Datum: the deck's centre; x points away from the machine's table.
- Top of a trolley cabinet, 340 mm along x by 456 mm, with 1.2 mm sheet walls under its edges.
- Carries a card magazine with a swinging head on two bars, 25.4 mm square and 280 mm long, centred at x -25, y ±205.8. The bars have holes for M6 screws at x -105 and 95.
- Magazine, head and cards weigh about 26 kg. Their centre of mass lies at x -300, outside the cabinet. The swing drive adds a torque of 20 N m.
- A 16 mm hose, a 6 mm tube and a 5 mm lead rise together at (-100, 130).
- A sensor box of 30 x 104 mm stands at (-40, 20), on two M4 screws 90 mm apart along y.
- White, indoors. 60 a year.

The overhang decides this part. The load wants to tip over the bars' front ends at x -165: 255 N x 0.135 m plus 20 N m is about 54 N m. The rear screws hold it 260 mm further back, at about 105 N each.

They sit 22 mm from the short edges, close to the walls, so the plate barely bends between screw and wall. I choose 6.35 mm mild steel mainly for its threads: M6 gets six full turns straight in the plate, and nobody has to hold a nut inside the cabinet. The sensor box's M4 screws use tapped holes too.

The deck is laser-cut, drilled in a jig, welded to the walls and painted white. The cable hole is 40 mm, which takes a grommet with a 33 mm bore for the hose, tube and lead together. The corners are rounded 3 mm.

The model, in FreeCAD:

```python
"""Feeder deck."""

import FreeCAD as App
import Part
from FreeCAD import Vector

BOTH = (-1, 1)
T6 = 6.35
T10 = 9.53
FEED_X = 860
FEED_D = 340
FEED_W = 456
DECK_HOLE = (-100, 130)
SENSOR_HOLES = 90
SENSOR_AT = (-40, 20)
CHEEK_IN = FEED_W / 2 - T10
FOOT_BAR = 25.4
FOOT_BAR_X = FEED_X - 25
FOOT_BOLTS = (-80, 120)


def grid(a, b, x=0, y=0):
    """The corners of a rectangle a by b about (x, y); two points if a or b is 0."""
    return sorted({(x + i * a / 2, y + j * b / 2) for i in BOTH for j in BOTH})


def plate(x, y, t, *holes, r=0):
    """A rectangular plate on z = 0 with through holes, each group given as (diameter, spots)."""
    part = Part.makeBox(x, y, t, Vector(-x / 2, -y / 2, 0))
    if r:
        part = part.makeFillet(r, [e for e in part.Edges if e.BoundBox.ZLength > t / 2])
    drills = [Part.makeCylinder(d / 2, t + 2, Vector(px, py, -1)) for d, spots in holes for px, py in spots]
    return part.cut(drills)


def foot_bolt_spots():
    return [(FOOT_BAR_X - FEED_X + x, s * (CHEEK_IN - FOOT_BAR / 2)) for x in FOOT_BOLTS for s in BOTH]


result = plate(FEED_D, FEED_W, T6, (6, foot_bolt_spots()), (40, [DECK_HOLE]), (4, grid(0, SENSOR_HOLES, *SENSOR_AT)), r=3)
Part.show(result)
```
